A check valve cartridge sits in the outlet of a heating pump. We need its upstream end, which carries the rubber seal that the valve closes on. Heights count from the shoulder on which the cartridge rests.

- The pump's bore is 32 mm, and the shoulder has a 25 mm hole.
- An O-ring, 28 mm inside with a 2.5 mm cord, must stop water from passing round the cartridge.
- The valve's cage slides on from above. Its collar is 27 mm inside, 31.8 mm outside, and ends at 6.5 mm. The two must become one permanent unit.
- The flat seal is 27 mm outside, 20.8 mm inside and 1.5 mm thick. Its underside lies at 9.5 mm, and a 23.5 mm poppet closes on it.
- Up to 6.4 m³/h flows through, and head is scarce.
- Water: 2 to 110 °C, up to 10 bar.
- Quantity: 100,000 a year.

Hot water and a permanent joint to the cage settle the material: PPSU stands 110 °C water, and it can be welded to a cage of the same plastic.

The O-ring's groove is shared. A foot 3 mm thick and 31.8 mm across forms its lower wall, and the cage's collar closes it from above at 6.5 mm. This part alone therefore has no undercut, and it leaves a simple mould parted at the foot, with no seam across the sealing land. The land is 28 mm across, which leaves 2 mm to the bore for a 2.5 mm cord, a squeeze of 20%.

Above it a small step stops the collar, and a 27 mm spigot carries the seal on a flat 3 mm wide.

The bore narrows smoothly from 24 mm at the foot to 21 mm under the seal. Water from the 25 mm hole so meets only a small step, and the taper frees the core.

CAD program (build123d, mm):

```python
"""Valve seat."""

from build123d import *

VALVE_D = 32
VALVE_BORE = 21
VALVE_SPIGOT = 27
VALVE_RING_Z = 3
VALVE_CAGE_Z = 6.5
VALVE_SEAL_Z = 9.5


def outline(*corners):
    """A face through corners (u, v), or (u, v, radius) where they are rounded."""
    with BuildSketch() as flat:
        with BuildLine():
            FilletPolyline([c[:2] for c in corners], radius=[sum(c[2:]) for c in corners], close=True)
        make_face()
    return flat.sketch


def turned(*corners, axis=Axis.Z, arc=360):
    """An outline of (radius, height) revolved about the axis."""
    with BuildPart() as body:
        with BuildSketch(Plane.XZ if axis == Axis.Z else Plane.XY if axis == Axis.Y else Plane.YX):
            add(outline(*corners))
        revolve(axis=axis, revolution_arc=arc)
    return body.part


bore, rim, spigot = VALVE_BORE / 2, VALVE_D / 2 - 0.1, VALVE_SPIGOT / 2

result = turned((bore + 1.5, 0), (rim, 0), (rim, VALVE_RING_Z), (spigot + 0.55, VALVE_RING_Z), (spigot + 0.5, VALVE_CAGE_Z),
              (spigot + 0.05, VALVE_CAGE_Z), (spigot, VALVE_SEAL_Z), (bore, VALVE_SEAL_Z))
```
